At the driven end of a floor robot's brush roller, this plug passes up to 0.22 N m from a turning hexagon into the roller's ABS tube, and must let go of the hexagon when the owner shifts the roller 5.5 mm along its axis; 100,000 are needed a year. Measured outward from the tube's end face, the tube is 18 mm outside and 10 inside with three 2 mm holes, 5 deep, on a 7 mm radius, the hexagon is 6.5 mm across flats and reaches in from a bearing at 7.4 to a tip at 0.4, and the chamber's wall stands at 6.4. Hair and dust gather there.

Glue alone should not carry the torque, so three pegs, 1.95 mm thick and 4 long, enter the tube's end. Each takes 0.22 / (3 x 0.007) = 10.5 N, about 3.5 MPa in shear. A 9 mm spigot in the bore keeps the plug true. ABS bonds to the ABS tube with the same glue.

The socket is 6.75 mm across flats, loose enough to find the hexagon by hand. The neck ends 5.6 mm out, so it overlaps the hexagon by 5.2 mm and a 5.5 mm shift frees it. It also stays clear of the chamber's wall.

A flange as wide as the tube covers the joint. The spigot is cored from behind, leaving a 1.6 mm web behind the socket, so no thick lump sinks in the injection mould. Socket, core and pegs all draw along the axis, and the mould parts at the flange.

CAD program (CadQuery, mm):

```python
"""Drive plug."""

import math
import cadquery as cq

DRAFT, DEEP = 1, 0.7  # degrees: usual; in the socket
CORE_D = 18
CORE_BORE = 10
CORE_HALF = 64.8
PLUG_PEG = (2, 4, 7)
ROLLER_X = 1.7
BEARING_X = -70.5
HEX = 6.5

neck = ROLLER_X - CORE_HALF - BEARING_X - 1.8

flange = cq.Workplane("XY").circle(CORE_D / 2).extrude(2.2, taper=DRAFT)
spigot = cq.Workplane("XY").circle((CORE_BORE - 0.05) / 2).extrude(-9, taper=0.5)
collar = (
    cq.Workplane("XY", origin=(0, 0, 2.2))
    .circle(12 / 2)
    .extrude(neck - 2.2, taper=DRAFT)
)
pegs = (
    cq.Workplane("XY")
    .polarArray(PLUG_PEG[2], 30, 360, 3)
    .circle((PLUG_PEG[0] - 0.05) / 2)
    .extrude(-PLUG_PEG[1], taper=DRAFT)
)
socket = (
    cq.Workplane("XY", origin=(0, 0, neck))
    .polygon(6, (HEX + 0.25) / math.cos(math.radians(30)))
    .extrude(-5.8, taper=DEEP)
)
bore = (
    cq.Workplane("XY", origin=(0, 0, -9))
    .circle((CORE_BORE - 4) / 2)
    .extrude(neck - 7.4 + 9, taper=DRAFT)
)

plug = flange.union(spigot).union(collar).union(pegs).cut(socket).cut(bore)

result = plug
```
